One side of a folding plant rack swings on this upright member, which serves as its hinge pin. Heights are from the floor.

- It turns in two eyes of 11 mm bore, 15 mm high, centred at 164 and 490 mm. Post and eyes each carry a coat of 60 to 100 µm, and at least 0.4 mm of play must remain on the diameter.
- Four 4.5 mm rods butt against it at 150, 204.5, 450 and 504.5 mm, and a 6 mm rod sloping at 19° meets it at 738 mm. All are welded on.
- Two flat rings, 2 mm thick, are slipped on and welded at 153 and 498 mm; they will be bored to suit.
- A ball with an 11 mm collar closes its top; the ball's maker will suit any bore.
- It must stay at least 100 mm off the floor.
- A hand may push it sideways with 20 N at 738 mm.
- It stands in rain and must not hold water.
- Mass: 0.2 kg at most.
- 40,000 are needed a year.

The eyes settle the outside diameter. A 10 mm post leaves 1 mm bare, and 0.6 mm under four coats of 100 µm.

Solid bar of that size would weigh 0.37 kg, so I use tube. A wall of 1.2 mm gives 0.16 kg and enough metal for arc welding. The push bends it most at the upper eye: 20 N × 248 mm / 65 mm³ = 76 MPa, well inside S235.

The length is 603 mm, from 144 to 747 mm above the floor. That leaves about 4 mm of tube below the lowest rod and 9 mm above the sloping rod's axis, so every weld has tube on both sides. The lower end stays open and drains.

It is sawn square from welded tube. The lower end is deburred because hands can reach it.

The model, in FreeCAD:

```python
"""Hinge post, upright. z = 0 is its lower end, 144 mm above the floor."""

import FreeCAD as App
import Part
from FreeCAD import Vector

TUBE_D = 10
TUBE_WALL = 1.2
BALL_D = 14
BALL_RISE = 7.5                  # tube end to the ball's centre
HINGE_TOP = 761.5
HINGE_BOTTOM = 144
FINIAL_H = BALL_RISE + BALL_D / 2
HINGE_POST_L = HINGE_TOP - FINIAL_H - HINGE_BOTTOM

outer = Part.makeCylinder(TUBE_D / 2, HINGE_POST_L)
bore = Part.makeCylinder(TUBE_D / 2 - TUBE_WALL, HINGE_POST_L)

result = outer.cut(bore)
Part.show(result)
```
